The back of a hollow robot palm needs a cover that shows the wiring and comes off without tools. Datum: centre of the wrist's end face, z to the fingers, y to the palm side.
- Continue the palm's outside: a 54 mm round at z 22, ruled to an 80 mm wide back at z 81, y -21, with R9 corners. The corner faces cover 83 to 98° round the wrist from the back.
- The rebate is 1 mm deep, but only about 0.75 mm halfway up its sides, from z 22.3 (±81° round the wrist) to z 80.7 (61 mm wide).
- Inside it a ledge 1.5 mm wide frames the opening; the ledge is cut away for 13 mm in the middle of the upper edge.
- Two upper catches: edge at (±19, -8, 76.7), ramp 11.5 long, rising 2.5, reached from below.
- Two lower catches: edge at (±6, -14.5, 25.3), ramp 9.5 long, rising 1.5, reached from above.
- Catches are 4 mm wide. Indoor use, opened now and then; five a year.

The cover has to be clear and doubly shaped, and only five are needed a year, so it is printed upright in clear resin and polished. It is 1 mm thick, and about 0.75 mm halfway up its sides as the rebate is there, to lie flush, with 0.25 mm of gap round its edge.

Four arms, 4 mm wide and 1 mm thick, run in along the catches. The two lower ones end in square hooks with 0.3 mm of play, so they lift off as the window tilts. The two upper barbs have a 60° back, set 0.15 mm into the catch: they pull the window into its rebate, yet cam out under a steady pull. A barb rises 0.65 mm. On the shorter arm, about 10.8 mm long, that is 1.5 × 1 × 0.65 / 10.8² = 0.8% strain going straight in; I allow up to 1.2% as it tilts out.

A fingernail starts it, in an undercut notch 10 mm wide in the upper edge.

CAD program (build123d, mm):

```python
"""Window."""

import functools
import math
from build123d import *

WRIST_D = 54
WRIST_H = 22
BAND_W = 80
BAND_D = 22
BAND_Z, BAND_Y, BAND_CORNER_R = 81, -10, 9
SIDE_WALL = 1.5
WRIST_ANGLES = (83, 98, 123)  # from the back: where the palm's back, corner and side faces end on the wrist
LEAD_IN = 0.3
WINDOW_W, WINDOW_ANGLE, WINDOW_T = 61, 81, 1
WINDOW_GAP = 0.25
NOTCH_W, NOTCH_H, NOTCH_LAND = 10, 1.2, 0.1  # for a fingernail: undercut, in the window's upper edge, with no ledge behind it
UPPER_CATCH, LOWER_CATCH = (19, -8, 76.7, 11.5, 2.5), (6, -14.5, 25.3, 9.5, 1.5)  # the edge that a barb drops behind; length and rise of the ramp to it
SNAP_W, SNAP_T, SNAP_PLAY, SNAP_BARB = 4, 1, 0.1, 0.65  # the window's arms: 1.2% strain at most, also as it tilts out on its lower edge
SNAP_NOSE = 0.3
SNAP_IN_ANGLE = 30
UPPER_BARB = (60, 0.15)  # angle of its back, and how far that is drawn into the catch: it pulls the window into its rebate, and cams out
LOWER_BARB = (90, -0.3)  # a square hook with play, which lifts off as the window tilts out
WINDOW_TOP = BAND_Z - LEAD_IN


def polar(radius, angle, centre=(0, 0)):
    return (centre[0] + radius * math.cos(math.radians(angle)), centre[1] + radius * math.sin(math.radians(angle)))


def wrist_wire(inset):
    r, angles = WRIST_D / 2 - inset, [-90 + side * a for side in (-1, 1) for a in WRIST_ANGLES[::side]]
    spans = zip(angles, [*angles[1:], angles[0] + 360])
    return Wire([Edge.make_three_point_arc(*[(*polar(r, a), WRIST_H) for a in (start, (start + end) / 2, end)]) for start, end in spans])


def band_wire(inset):
    x, back, front, r = BAND_W / 2 - min(inset, SIDE_WALL), BAND_Y - BAND_D / 2 + inset, BAND_Y + BAND_D / 2 - inset, BAND_CORNER_R - inset
    at = lambda *points: [(*p, BAND_Z) for p in points]
    return Wire([
        Edge.make_line(*at((-x, front), (-x, back + r))),
        Edge.make_three_point_arc(*at(*[polar(r, a, (r - x, back + r)) for a in (180, 225, 270)])),
        Edge.make_line(*at((r - x, back), (x - r, back))),
        Edge.make_three_point_arc(*at(*[polar(r, a, (x - r, back + r)) for a in (270, 315, 360)])),
        Edge.make_line(*at((x, back + r), (x, front))),
        Edge.make_line(*at((x, front), (-x, front)))])


def palm_loft(wrist_inset, band_inset):
    return Solid.make_loft([wrist_wire(wrist_inset), band_wire(band_inset)], ruled=True)


def window_wedge(inset):
    """The room that the window takes of the palm's back; its edges stand square to the wall."""
    x, angle, far = WINDOW_W / 2 - inset, WINDOW_ANGLE - math.degrees(inset / (WRIST_D / 2)), WRIST_D
    back = BAND_Y - BAND_D / 2
    low = [polar(WRIST_D / 3, -90 - angle), polar(WRIST_D * 2 / 3, -90 - angle), (-x, -far), (x, -far), polar(WRIST_D * 2 / 3, -90 + angle), polar(WRIST_D / 3, -90 + angle)]
    high = [(-x, back + BAND_CORNER_R), (-x, back - BAND_CORNER_R), (-x, -far), (x, -far), (x, back - BAND_CORNER_R), (x, back + BAND_CORNER_R)]
    return Solid.make_loft([Wire.make_polygon([(*p, WRIST_H + LEAD_IN + inset) for p in low]), Wire.make_polygon([(*p, WINDOW_TOP - inset) for p in high])], ruled=True)


CATCHES = [(Pos(side * x, y, z) * Rot(0, turn, 0), length, rise, barb)
           for (x, y, z, length, rise), turn, barb in ((UPPER_CATCH, 0, UPPER_BARB), (LOWER_CATCH, 180, LOWER_BARB)) for side in (-1, 1)]


def snap_arm(length, out_angle, draw):
    """Runs along a catch, and ends in a barb with a pointed nose."""
    run = lambda rise, angle: rise / math.tan(math.radians(angle))
    crest, root, back = run(SNAP_BARB, out_angle), -2 * length, -SNAP_PLAY - SNAP_T
    nose = crest + run(SNAP_BARB - back - SNAP_NOSE, SNAP_IN_ANGLE)
    with BuildPart() as arm:
        with BuildSketch(Plane.YZ.shift_origin((0, -draw, 0))):
            Polygon((root, back), (nose, back), (nose, back + SNAP_NOSE), (crest, SNAP_BARB), (-run(SNAP_PLAY, out_angle), -SNAP_PLAY), (root, -SNAP_PLAY), align=None)
        extrude(amount=SNAP_W / 2, both=True)
    return arm.part


@functools.cache
def make_window():
    """Snaps into its rebate; a nail in its notch tilts it out, to reach the wiring."""
    with BuildPart() as part:
        add(palm_loft(0, 0))
        add(window_wedge(WINDOW_GAP), mode=Mode.INTERSECT)
        add(palm_loft(WINDOW_T, WINDOW_T), mode=Mode.SUBTRACT)
        for catch, length, _, barb in CATCHES:
            add(catch * snap_arm(length, *barb) & palm_loft(WINDOW_T / 2, WINDOW_T / 2))
        with BuildSketch(Plane.YZ.shift_origin((0, BAND_Y - BAND_D / 2, WINDOW_TOP - WINDOW_GAP - NOTCH_H))):
            Polygon((-WINDOW_T, 0), (NOTCH_LAND, 0), (NOTCH_LAND + WINDOW_T, -WINDOW_T), (NOTCH_LAND + WINDOW_T, 2 * NOTCH_H), (-WINDOW_T, 2 * NOTCH_H), align=None)
        extrude(amount=NOTCH_W / 2, both=True, mode=Mode.SUBTRACT)
    return part.part


result = make_window()
```
